This is the deck of a quadcopter frame. Datum: centre of the flight boards, x across, y to the tail, mm.

Arms and a stiffener below are screwed into nine M3 press nuts at (±27.4, ±21.4), (±5.5, ±5.25) and (0, −28). The nuts need 4.2 mm holes; their 2.3 mm shanks must stay inside the plate.

Boards above use M3 squares of 30.5 and 20. The smaller has countersunk posts, whose 6 mm heads must not touch the arms. A transmitter uses M2 squares of 25.5 and 20 around (0, 47.3).

M3 screws from below hold standoffs at (±15.25, 27) and (±13, 70), and camera-cage feet at (±14, −47.5) and (±14, −37.5). The cage's chin is at y −54.5.

Leads and cable ties need openings. A crash presses 150 N down at y −54. Wet use; 500 a year.

The plate must be light and stiff and hold many accurate holes, so it is routed from carbon laminate. The 2.3 mm nut shanks ask for a 2.5 mm sheet.

Ahead of the ears the plate is about 39.6 mm wide. The crash load gives 150 × 24 / 41 mm³, about 90 MPa against the sheet's 600 MPa.

Ears reach x ±33.8 and leave 6.4 mm beyond the outer nuts' centres. Between them the waist narrows to 42.6 mm to save mass. The nose ends at y −54.2, 0.3 mm behind the cage's chin.

The post countersinks are the tight spot. Their mouths are 6.1 mm with a short bore at the rim, which sinks the heads 0.1 mm and leaves 1.4 mm to the inner nut holes. A plain 6.4 mm countersink would leave 1.2 mm.

Slots take cable ties, and four vents in the tail pass leads and air. All countersinks and lead-ins are on the underside, so one setting cuts everything.

The part in build123d (millimetres):

```python
"""Main plate."""

import math
from build123d import *

def polar(radius, angle):
    return radius * math.cos(math.radians(angle)), radius * math.sin(math.radians(angle))


MAIN_T = 2.5
M3_HOLE = 3.2
HOLE_MOUTH = 3.8
FLAT_HEAD_D, FLAT_HEAD_RIM = 6, 0.2  # DIN 7991 at its largest
SINK_D = FLAT_HEAD_D + 2 * FLAT_HEAD_RIM  # the mouth of a plain countersink that takes that head flush
POST_SINK_D, POST_SUNK = 6.1, 0.1  # the posts' countersinks end in a short bore, which spares the web to the press nuts; no head lifts an arm
POST_SINK_BORE = POST_SUNK + (SINK_D - POST_SINK_D) / 2
PRESS_NUT_HOLE = 4.2
ARM_ANGLE = 38
OUTER_SCREW, INNER_SCREW = polar(34.8, ARM_ANGLE), (5.5, 5.25)
BOARD_SQUARES = (30.5, 20)  # the two standard M3 flight-stack squares; the posts stand on the smaller, a larger stack's own screws pass through this plate and the arms below
VTX_SQUARES, VTX_Y, M2_HOLE = (25.5, 20), 47.3, 2.1  # the two standard M2 video-transmitter squares
MID_STANDOFF, TAIL_STANDOFF = (15.25, 27), (13, 70)
STIFFENER_SCREW = (0, -28)  # it ends in a press nut on the main plate
CAGE_GAP, CAGE_T = 23, 5
CAGE_X = (CAGE_GAP + CAGE_T) / 2
CAGE_FEET_Y = (-47.5, -37.5)
NOSE_Y = -54.2
TAIL = [(16.9, 73.1, 4), (0, 78.1, 12)]
TAIL_SLOT_AT, TAIL_SLOT, TAIL_SLOT_ANGLE = (5.6, 72.2), (3.8, 2.4), -16
LONG_VENT = [(1.6, -4.2, 1.6), (7.2, 6, 20), (9.3, 13.6, 1.3), (4.6, 11.8, 8), (1.6, 9.4, 2)]
SHORT_VENT = [(1.7, 13.4, 1.4), (6, 14.8, 6), (9.3, 18.2, 1.2), (5.5, 19.7, 8), (1.7, 19.8, 1.6)]
MAIN_VENT_Y = 35.2
EAR_X, WAIST_X = 33.8, 21.3
MAIN = [(0, -50.2, 4), (9.6, NOSE_Y, 4), (18, NOSE_Y, 1.5), (18.2, -44, 60), (19.9, -29, 6),
        (EAR_X, -28.2, 7), (EAR_X, -18.6, 6), (WAIST_X, -6.6, 13), (WAIST_X, 4.4, 10), (EAR_X, 16.3, 7), (EAR_X, 27.6, 7),
        (18.8, 28.8, 8), (15.9, 52, 130), *TAIL]
NOSE_SLOT_Y, NOSE_SLOT = -44, (11.5, 2.6)
WAIST_SLOT_AT, WAIST_SLOT = (17.6, 0), (6.4, 2.4)
LEAD_SLOT_AT, LEAD_SLOT = (6.5, 22.2), (11, 2.4)
TIE_SLOT_AT, TIE_SLOT = (4, 63.7), (4.8, 1.8)


def pair(x, y):
    return [(x, y), (-x, y)]


def four(x, y):
    return pair(x, y) + pair(x, -y)


def squares(sides, y=0):
    return [(u, y + v) for side in sides for u, v in four(side / 2, side / 2)]


STANDOFFS = pair(*MID_STANDOFF) + pair(*TAIL_STANDOFF)
ARM_SCREWS = four(*OUTER_SCREW) + four(*INNER_SCREW)
PRESS_NUTS = ARM_SCREWS + [STIFFENER_SCREW]
POSTS = squares(BOARD_SQUARES[1:])
CAGE_FEET = [place for y in CAGE_FEET_Y for place in pair(CAGE_X, y)]


def underneath(places, z=0):
    return [Pos(x, y, z) * Rot(180, 0, 0) for x, y in places]


def both_sides(half):
    """A closed outline from its half on +x."""
    return half + [(-x, y, r) for x, y, r in reversed(half) if x]


def outline(corners):
    """A face of straight edges, each corner rounded by its radius."""
    points, arcs = [Vector(x, y) for x, y, _ in corners], []
    for k, (point, (_, _, radius)) in enumerate(zip(points, corners)):
        before, after = (point - points[k - 1]).normalized(), (points[(k + 1) % len(points)] - point).normalized()
        setback = radius * math.tan(math.radians(before.get_angle(after)) / 2)
        arcs.append((point - before * setback, point + after * setback, before))
    with BuildSketch(mode=Mode.PRIVATE) as sketch:
        with BuildLine():
            for k, (start, end, heading) in enumerate(arcs):
                Line(arcs[k - 1][1], start)
                if start != end:
                    TangentArc(start, end, tangent=heading)
        make_face()
    return sketch.face()


def tail_openings(vent_y):
    """Four vents, and two slots for the antenna's tie."""
    with BuildSketch(mode=Mode.PRIVATE) as sketch:
        with Locations((0, vent_y)):
            add(outline(LONG_VENT))
            add(outline(SHORT_VENT))
        with Locations(TAIL_SLOT_AT):
            SlotOverall(*TAIL_SLOT, rotation=TAIL_SLOT_ANGLE)
        mirror(about=Plane.YZ)
    return sketch.sketch


with BuildPart() as plate:
    with BuildSketch():
        add(outline(both_sides(MAIN)))
        add(tail_openings(MAIN_VENT_Y), mode=Mode.SUBTRACT)
        with Locations((0, NOSE_SLOT_Y)):
            SlotOverall(*NOSE_SLOT, mode=Mode.SUBTRACT)
        for place, slot in ((WAIST_SLOT_AT, WAIST_SLOT), (LEAD_SLOT_AT, LEAD_SLOT), (TIE_SLOT_AT, TIE_SLOT)):
            with Locations(pair(*place)):
                SlotOverall(*slot, rotation=90, mode=Mode.SUBTRACT)
    extrude(amount=MAIN_T)
    with Locations(underneath(STANDOFFS + CAGE_FEET)):
        CounterSinkHole(M3_HOLE / 2, HOLE_MOUTH / 2, counter_sink_angle=90)
    with Locations(PRESS_NUTS):
        Hole(PRESS_NUT_HOLE / 2)
    with Locations(squares(VTX_SQUARES, VTX_Y)):
        Hole(M2_HOLE / 2)
    with Locations(squares(BOARD_SQUARES[:1])):
        Hole(M3_HOLE / 2)
    # The four board posts' heads are sunk into the underside, over the arms
    with Locations(underneath(POSTS, POST_SINK_BORE)):
        CounterSinkHole(M3_HOLE / 2, POST_SINK_D / 2, counter_sink_angle=90)

result = plate.part
```
